We need a small bracket that ties a chair's seat board to its steel frame. Each chair has six, so 4,800 a year.

The frame member is a level round tube, 20 mm across, in S355. Measure from its axis. The flat underside of the seat lies on the tube's top, 10 mm up, and must lie on the bracket as well. An M6 screw comes up from below, 22 mm to the side of the axis, with a 12 mm washer under its head. After welding, the frame's fixing points can be up to 1 mm out of place.

If somebody sits down hard on the seat's edge, one bracket may take the full proof load of 1,300 N, downward at the screw. The frame is powder coated once everything is on it.

A flat plate welded to the tube's flank does this job, with its top level with the tube's top so that the board touches both. It is laser cut from 4 mm S355 sheet, which welds readily to the tube.

The heel lies 8 mm from the tube's axis. That is where the underside of a 4 mm plate, flush on top, meets the round flank. Above that line the tube curves away and leaves a groove for the weld, which is dressed flush.

From heel to screw the lever is 14 mm. With a width of 30 mm, 1,300 N gives 1300 × 14 / 80 = 228 MPa, below the steel's 355.

The hole is 8 mm, so an M6 screw can move 1 mm any way and its washer still covers the edge. The outer end is a half circle of 15 mm radius about the hole, which leaves 11 mm of steel round it and no sharp corners.

The part in CadQuery (millimetres):

```python
"""Seat tab. x = 0 is the tube's axis; z = 0 is the tab's underside, 6 mm above that axis."""

from math import sqrt
import cadquery as cq

TUBE_D = 20
TAB_W, TAB_T, TAB_HOLE = 30, 4, 8  # the hole takes up the welded frame's scatter
TAB_REACH = 22  # from the tube's axis to the tab's screw
TAB_HEEL = sqrt(TAB_T * (TUBE_D - TAB_T))  # from the tube's axis to where the tab meets its flank

tab = (
    cq.Workplane("XY")
    .moveTo(TAB_HEEL, -TAB_W / 2)
    .lineTo(TAB_REACH, -TAB_W / 2)
    .threePointArc((TAB_REACH + TAB_W / 2, 0), (TAB_REACH, TAB_W / 2))
    .lineTo(TAB_HEEL, TAB_W / 2)
    .close()
    .extrude(TAB_T)
    .faces(">Z")
    .workplane(origin=(TAB_REACH, 0, 0))
    .hole(TAB_HOLE)
)

result = tab
```
